At the foot of a mixing head, a fast shaft needs guiding inside the liquid. Heights are from the bottom of the seat.

- Shaft: 7.97 mm journal, stainless steel, up to 18,000 rpm. A ball bearing higher up takes its weight.
- Side load: about 2.5 N from unbalance.
- Seat: 11 mm bore up to 13 mm, then 13.2 mm up to 15 mm. A tube with a 12 mm bore then closes the top.
- Rotor hub 1 mm below the seat, shaft shoulder 1 mm above it. Neither may be touched.
- The rotor runs with a 0.3 mm radial gap; guiding may use up to 0.1 mm of it.
- At one side a 2 mm pin, at 5 mm height, reaches in to 4.5 mm from the axis. Above it, at 9.5 mm, a 3 mm hole brings in liquid.
- Food contact, no grease, autoclave at 121 °C.
- 1,000 a year, renewable by the user.

With food contact, no grease and 121 °C, PTFE is the natural choice. It is turned from rod, since the quantity does not justify a mould.

The bore is 8.1 mm: 0.065 mm of radial play, within the 0.1 mm allowed. The wall is 1.45 mm, thin so that heat reaches the metal.

PTFE grows far more than steel. From 20 to 121 °C the ring's 30 mm circumference gains about 0.3 mm more than its seat. A closed ring, held by its seat, would grow inward and lose much of its play, so I slit one side by 2.5 mm. The slit has three uses: it takes the growth, the 2 mm pin stands in it and stops the bush turning, and liquid from the feed hole reaches the journal along its whole length.

A 13 mm flange, 2 mm thick, lies in the wider seat, where the tube traps it. The bush is 15 mm long and ends flush with its seat, so both 1 mm gaps remain.

It depends on liquid for cooling; dry running will ruin it.

CAD program (build123d, mm):

```python
"""Bush."""

from build123d import *

BUSH_L = 15
BUSH_SLIT = 2.5
BUSH_BORE = 8.1
BUSH = [(11, 0, 0.4), (11, BUSH_L - 2), (13, BUSH_L - 2), (13, BUSH_L)], [(BUSH_BORE, 0), (BUSH_BORE, BUSH_L, 0.4)]
UP = (Align.CENTER, Align.CENTER, Align.MIN)


def polygon(corners, plane=Plane.XY, soften=fillet):
    """A face through corners (x, y) or (x, y, size of the corner's fillet or chamfer)."""
    with BuildSketch(plane) as sketch:
        with BuildLine():
            Polyline([c[:2] for c in corners], close=True)
        make_face()
        for x, y, size in [c for c in corners if len(c) == 3]:
            soften(sketch.vertices().sort_by_distance((x, y, 0))[0], size)
    return sketch.sketch


def half_section(outside, inside):
    return polygon([(d / 2, *rest) for d, *rest in outside + inside[::-1]], Plane.XZ, chamfer)


with BuildPart() as bush:
    revolve(half_section(*BUSH), Axis.Z)
    with Locations((0, 5)):
        Box(BUSH_SLIT, 10, BUSH_L, align=UP, mode=Mode.SUBTRACT)

result = bush.part
```
